- Closes the underside of a 480 V busbar housing for good and keeps three copper spines apart.
- Datum: middle of the foot, y rearward, z up; mm.
- Housing: PA6 V0, opening 109.1 × 9.8, walls 1.0 thick leaning in 0.5°.
- Spines: 1.2 thick, z 1.2 to 7.2, at y -3, -0.55 and 3; 92.6, 92.6 and 97 long, ends within x ±53.05.
- Five group centres, 22.5 apart. Housing ribs 2.5 either side of each end at z 7.2, along the front wall and behind y 1.2.
- Cross walls, 0.75 thick, hang to z 10.8, 10.35 past the first four centres.
- Low ribs, 0.75 thick, hang to z 13.9, 6.75 before each centre, from the front wall to y -0.9.
- Conductors 2.6 wide cross rearward at z 13.6: from the middle spine 7 before each centre, from the front spine 5 to 7 past it.
- Between phases: 5.8 in air, 7.3 over surfaces.
- A hand pushes with 100 N from below.
- 30,000 yearly; flame must die out.

To close for good without screws, the cover is welded ultrasonically, so it takes the housing's resin, PA6 V0. It is injection moulded in a plain two-half tool.

The rim overlaps the housing wall by 0.4 mm a side for 1.25 mm of depth. That plastic melts, and a 30° slope above it centres the cover. A skirt with 0.25 play locates it, takes the flash and stops against the ribs at z 7.2.

The 1.0 floor lies 0.2 below the spines, so welding doesn't load them. A 100 N push goes through the skirt into 20 rib ends of about 0.62 × 0.52 mm, 6.4 mm² in all: 16 MPa even without the weld's help, where moist PA6 yields near 40. Only if the copper is pushed back by 0.2 does it rest on the floor, over about 339 mm² at 0.3 MPa.

Two barriers, 0.85 thick at the root, part the spines. The rear one ends at z 13, under the middle spine's crossings; the front one rises to 13.7. Both are notched for the cross walls and the front spine's crossings. The rear spine stands well clear of its barrier, so five wedges bridge the gap and guide it.

The model, in FreeCAD:

```python
"""Cover."""

from math import radians, tan

import FreeCAD as App
import Part
from FreeCAD import Vector

STARTERS = 5
STARTER_PITCH = 22.5
PIN_PITCH = 7.15
PIN_W = 2.6
STRIP = 1.2
LENGTH = 110.8
DEPTH = 11.5
HEIGHT = 15.8
DRAFT = 0.5  # upright faces lean for the mould
WALL = 1.0
INSIDE_R = 0.5
ROOT_R = 0.25  # at the foot of the slots
SIDE_TAPER = 1
RIB = 0.75  # at the root
FLOOR = 1.0
PLAY = 0.2  # beside and under the spines, and between barriers and ribs
END_PLAY = 0.4  # beyond the outermost spine
SKIRT_PLAY = 0.25  # all round
SHEAR = 0.4  # interference of the rim with the housing's wall, on each side
RIM_H = 1.25  # depth of the weld
RIM_LEAD = 30  # the slope above the rim centres the cover and starts the melt on a line
LEAD_IN = 0.2
BARRIER = 0.85  # at the root
REAR_TOP, FRONT_TOP = 13, 13.7  # one barrier stays under the cranks of L1, one rises past their knees
NOTCH_W, NOTCH_Z = 1.4, 10.6  # where a cross wall passes the barriers
FRONT_NOTCH_W, REAR_NOTCH_W = 3.6, 7.6  # where a crank of L3 passes them
GUIDE_Z, GUIDE_TOP = 3.5, 7  # straight part and tip of the wedges before the spine of L2
SPINE_H = 6  # 7.2 mm2 for 25 A
SLOT_Y = 3  # front and rear slot, from the middle of the body
ROOF_Z = HEIGHT - WALL
FOOT_Z = FLOOR + PLAY  # the spines stay free of the floor, so the weld puts no force on the copper
SEAT_Z = FOOT_Z + SPINE_H  # spines and skirt meet the ribs here
SLOT_W = STRIP + 2 * PLAY
SLOT_PITCH = SLOT_W + BARRIER
MIDDLE_Y = SLOT_PITCH - SLOT_Y
SPINE_L = (STARTERS - 1) * STARTER_PITCH + PIN_W
GROUPS = [(k - (STARTERS - 1) / 2) * STARTER_PITCH for k in range(STARTERS)]
PHASES = {"L1": (-PIN_PITCH, MIDDLE_Y), "L2": (0, SLOT_Y), "L3": (PIN_PITCH, -SLOT_Y)}
SKEWS = {"L1": (0.4, 25), "L2": (0, 0), "L3": (-2.2, 45)}
ROOTS = {phase: x + SKEWS[phase][0] for phase, (x, _) in PHASES.items()}  # where the legs leave the spines
CROSS_WALLS = [group + (ROOTS["L3"] + STARTER_PITCH + ROOTS["L1"]) / 2 for group in GROUPS[:-1]]
CROSSING_X = (PHASES["L3"][0] + ROOTS["L3"]) / 2  # middle of a crank of L3


def lean(height, angle=DRAFT):
    return height * tan(radians(angle))


def plan(z, inset=0):
    """Length and depth of the body at a height, less an inset all round."""
    grow = 2 * (lean(HEIGHT - z) - inset)
    return LENGTH + grow, DEPTH + grow


def column(sections):
    """A tapered column through rectangles, each (height, y of its rear side, width, depth)."""
    wires = []
    for z, rear, width, depth in sections:
        x, front = width / 2, rear - depth
        wires.append(Part.makePolygon([Vector(-x, front, z), Vector(x, front, z), Vector(x, rear, z),
                                       Vector(-x, rear, z), Vector(-x, front, z)]))
    return Part.makeLoft(wires, True, True)


def block(x, y, z, width, depth, height, taper):
    """A tapered block that stands on a rectangle around x, y."""
    w, d, inset = width / 2, depth / 2, lean(height, taper)
    wedge = Part.makeWedge(-w, 0, -d, inset - d, inset - w, w, height, d, d - inset, w - inset)
    wedge.Placement = App.Placement(Vector(x, y, z), App.Rotation(Vector(1, 0, 0), 90))
    return wedge


def rounded_block(z, length, depth, radius, height, taper):
    """A tapered block with round corners, around the z axis."""
    x, y = length / 2 - radius, depth / 2 - radius
    wires = []
    for level, r in (z, radius), (z + height, radius - lean(height, taper)):
        arcs = [Part.makeCircle(r, Vector(cx, cy, level), Vector(0, 0, 1), start, start + 90)
                for cx, cy, start in ((x, y, 0), (-x, y, 90), (-x, -y, 180), (x, -y, 270))]
        edges = []
        for arc, following in zip(arcs, arcs[1:] + arcs[:1]):
            side = Part.LineSegment(arc.Vertexes[-1].Point, following.Vertexes[0].Point)
            edges += [arc, side.toShape()]
        wires.append(Part.Wire(edges))
    return Part.makeLoft(wires, True, True)


# A tray with a slot for each spine; the wrong way round it meets the housing's ribs and won't go in
slot_l = SPINE_L + 2 * (abs(ROOTS["L1"]) + END_PLAY)
front_y, rear_y, guide_y = MIDDLE_Y - SLOT_PITCH / 2, MIDDLE_Y + SLOT_PITCH / 2, SLOT_Y - SLOT_W / 2
steps = [(FLOOR, guide_y), (GUIDE_Z, guide_y - lean(GUIDE_Z - FLOOR)), (GUIDE_TOP, rear_y + PLAY)]
guide = column([(z, y, RIB - 2 * lean(z - FLOOR), y - rear_y) for z, y in steps])
notches = [([(x, y) for x in CROSS_WALLS for y in (front_y, rear_y)], NOTCH_W, NOTCH_Z),
           ([(group + ROOTS["L3"], front_y) for group in GROUPS], FRONT_NOTCH_W, REAR_TOP),
           ([(group + CROSSING_X, rear_y) for group in GROUPS], REAR_NOTCH_W, NOTCH_Z)]

# Rim of the shear joint and its lead-in, as moulded; what stands in the housing's wall melts in the weld
rim, lead = [rounded_block(z, *plan(z, WALL - SHEAR), INSIDE_R + SHEAR - lean(z), RIM_H, taper)
             for z, taper in ((0, DRAFT), (RIM_H, RIM_LEAD))]
# The skirt locates the cover and keeps the copper far from the seam; its play takes the flash
skirt = rounded_block(0, *plan(0, WALL + SKIRT_PLAY), INSIDE_R, SEAT_Z, DRAFT)
cover = rim.fuse(lead).fuse(skirt).removeSplitter()
cover = cover.cut(block(0, 0, FLOOR, slot_l, 2 * SLOT_Y + SLOT_W, SEAT_Z, -DRAFT))
seat = max(cover.Faces, key=lambda f: f.CenterOfMass.z)
mouth = min(seat.Wires, key=lambda w: w.BoundBox.XLength)
cover = cover.makeChamfer(LEAD_IN, mouth.Edges)
# Phase barriers, run into the skirt at both ends
for y, top in (rear_y, REAR_TOP), (front_y, FRONT_TOP):
    barrier = block(0, y, FLOOR, slot_l + WALL, BARRIER, top - FLOOR, DRAFT)
    barrier = barrier.makeChamfer(LEAD_IN, [e for e in barrier.Edges if e.CenterOfMass.z > top - 0.01])
    cover = cover.fuse(barrier).removeSplitter()
cover = cover.makeFillet(ROOT_R, [e for e in cover.Edges if abs(e.CenterOfMass.z - FLOOR) < PLAY])
for places, width, z in notches:
    cover = cover.cut([block(x, y, z, width, SLOT_W, ROOF_Z - z, -SIDE_TAPER) for x, y in places])
# Wedges hold the spine of L2 off the rear barrier
cover = cover.fuse([guide.translated(Vector(group, 0, 0)) for group in GROUPS]).removeSplitter()

result = cover
Part.show(result)
```
